The head of a desk toy: it houses a text display and takes a 70 N upward pull and 1 m drops.
- Datum: middle of its underside; x across, y rearward, z up, mm.
- It continues the outline of the body below, 65 × 56, centred. The front face stands upright.
- Window: 60.5 × 18 × 1.0, bonded in from the front, flush, centred at z 10.75.
- Display, directly behind the window: 60.7 × 18.2 and 2.15 thick, pushed up from below. It needs a stop in front. At each end of its back is a foam pad 3 wide, 14 tall and 2 thick, to be squeezed to 1.4.
- A base plate, 61.5 × 52.1 × 1.6, closes the underside. Its four screw seats meet this part at z 13.5, x ±24, y -13 and 19, with 2 mm screws reaching 4.5 mm in.
- No screws in view.
- Yearly number: 30,000.

With the pull at the middle, the two front screws carry most: 70 × 19 / 32 / 2 = 21 N each. Ø4 bosses hang from the roof down to z 13.5, with 1.6 mm pilot holes 6.5 deep, so nothing shows outside.

The shell is an ABS moulding, open underneath, with 1.6 mm walls (2 mm at the front) and a 1.5 mm roof. Sides and back lean in by 1° so that it leaves the mould; a slide forms the front, which therefore stays upright.

The same slide cuts the window's recess, 61 × 18.5 and 1 deep. A ledge 1.1 mm wide remains round the opening. The window is bonded to its front, and the display presses on its back, so one ledge locates both.

Two ribs behind the display's ends squeeze the pads to 1.4 mm. Their front faces are drafted, so the slot opens downward, and a 3 mm ramp at the foot of each leads the pads in without peeling them off.

CAD program (FreeCAD, mm):

```python
"""Head shell."""

import FreeCAD as App
import Part
from FreeCAD import Vector
from math import radians, tan

DRAFT = 0.5
EDGE_R = 0.4
ROOT_R = 0.4  # at the foot of bosses
LEAD_IN = 0.3
RAMP_H, RAMP_L = 0.6, 3  # lead-in for what slides into a pocket or slot
RIB, WEB = 1.1, 1.3
FIT = 0.1  # a side, between mouldings that locate each other
SEAM = 0.15  # a side, round covers and panels
CUT_FIT = 0.25  # a side, round die-cut pieces
PILOT_D = 1.6
CLEAR_D = 2.2
BOSS_D = 4.0
FOAM_FITTED = 1.4
BODY_W = 65
BODY_D = 56
FRONT, REAR = -BODY_D / 2, BODY_D / 2
HEAD_H = 21.5
HEAD_DRAFT = 1
HEAD_WALL, HEAD_ROOF, BASE_T = 1.6, 1.5, 1.6
WINDOW_W = 61
WINDOW_H = 18.5
WINDOW_T = 1.0
WINDOW_Z = HEAD_H / 2
LEDGE_T, LEDGE_W = 1.0, 1.1
HEAD_ROOM_FRONT = FRONT + WINDOW_T + LEDGE_T
GRID_T = 0.7
GRID_RIM_H = 0.45
DISPLAY_W = 60.4
DISPLAY_T = 1.0
DISPLAY_STACK = GRID_T + GRID_RIM_H + DISPLAY_T
DISPLAY_PAD_W = 3
HEAD_SCREW_X, HEAD_SCREW_Y = 24, (-13, 19)
HEAD_SCREWS = [(x, y) for x in (-HEAD_SCREW_X, HEAD_SCREW_X) for y in HEAD_SCREW_Y]
HEAD_BOSS_Z = 13.5


def lean(length, angle=DRAFT):
    """What a drafted face gains over that length."""
    return length * tan(radians(angle))


def drafted_block(z0, low, z1, high):
    """A block between two rectangles, each given as (x0, x1, y0, y1)."""
    ax0, ax1, ay0, ay1 = low
    bx0, bx1, by0, by1 = high
    # A wedge tapers along its y, which is then turned up to z
    block = Part.makeWedge(ax0, z0, -ay1, -by1, bx0, ax1, z1, -ay0, -by0, bx1)
    block.rotate(Vector(0, 0, 0), Vector(1, 0, 0), 90)
    return block


def roots(part, level):
    """The circles in which the bosses meet the face at that level."""
    return [
        e for e in part.Edges
        if not e.Degenerated and e.isClosed() and abs(e.CenterOfMass.z - level) < 0.01
    ]


def head_form(wall, front, height):
    """The head's block, or its room: sides and back lean in. The block's face stands upright, the room's leans in by DRAFT."""
    w, top = BODY_W - 2 * wall, lean(height, HEAD_DRAFT)
    back, face = REAR - wall, lean(height) if wall else 0
    return drafted_block(
        0, (-w / 2, w / 2, front, back),
        height, (-w / 2 + top, w / 2 - top, front + face, back - top),
    )


roof_z = HEAD_H - HEAD_ROOF
slot_y = HEAD_ROOM_FRONT + DISPLAY_STACK + FOAM_FITTED  # at the roof; it opens downward
slot_x, buried, guide_end = DISPLAY_W / 2 - DISPLAY_PAD_W - CUT_FIT, BODY_W / 2 - RIB, BASE_T + SEAM

shell = head_form(0, FRONT, HEAD_H)
shell = shell.makeFillet(EDGE_R, shell.Edges)
room = head_form(HEAD_WALL, HEAD_ROOM_FRONT, roof_z)
room = room.makeFillet(ROOT_R, [
    e for e in room.Edges
    if e.CenterOfMass.z > BASE_T and e.CenterOfMass.y > HEAD_ROOM_FRONT + LEDGE_T
])
shell = shell.cut(room)

# Ribs on which the display's two pads bear, each with a ramp
ribs = []
inset = lean(roof_z - guide_end)
for hand in (-1, 1):
    x0, x1 = sorted((hand * slot_x, hand * buried))
    y0, y1 = slot_y, slot_y + WEB + EDGE_R
    ribs.append(drafted_block(
        guide_end, (x0 + inset, x1 - inset, y0 + inset, y1 - inset),
        roof_z, (x0, x1, y0, y1),
    ))
shell = shell.multiFuse(ribs).removeSplitter()
ramp_x = DISPLAY_W / 2 + FIT
ramp = Part.Face(Part.makePolygon([
    Vector(-ramp_x, slot_y, guide_end),
    Vector(-ramp_x, slot_y + RAMP_H + SEAM, guide_end),
    Vector(-ramp_x, slot_y, guide_end + RAMP_L),
    Vector(-ramp_x, slot_y, guide_end),
]))
shell = shell.cut(ramp.extrude(Vector(2 * ramp_x, 0, 0)))

# Window recess, with a ledge that has the window in front of it and the display behind it
shell = shell.cut(Part.makeBox(
    WINDOW_W, WINDOW_T, WINDOW_H,
    Vector(-WINDOW_W / 2, FRONT, WINDOW_Z - WINDOW_H / 2),
))
opening_w, opening_h = WINDOW_W - 2 * LEDGE_W, WINDOW_H - 2 * LEDGE_W
shell = shell.cut(Part.makeBox(
    opening_w, HEAD_ROOM_FRONT + lean(roof_z) - FRONT, opening_h,
    Vector(-opening_w / 2, FRONT, WINDOW_Z - opening_h / 2),
))

# Bosses for the head base
boss_h = roof_z - HEAD_BOSS_Z
feet = [Vector(x, y, HEAD_BOSS_Z) for x, y in HEAD_SCREWS]
bosses = [Part.makeCone(BOSS_D / 2, BOSS_D / 2 + lean(boss_h), boss_h, p) for p in feet]
shell = shell.multiFuse(bosses).removeSplitter()
shell = shell.makeFillet(ROOT_R, roots(shell, roof_z))
for p in feet:
    shell = shell.cut(Part.makeCylinder(PILOT_D / 2, boss_h, p))
    shell = shell.cut(Part.makeCone(CLEAR_D / 2, CLEAR_D / 2 - LEAD_IN, LEAD_IN, p))

result = shell
Part.show(result)
```
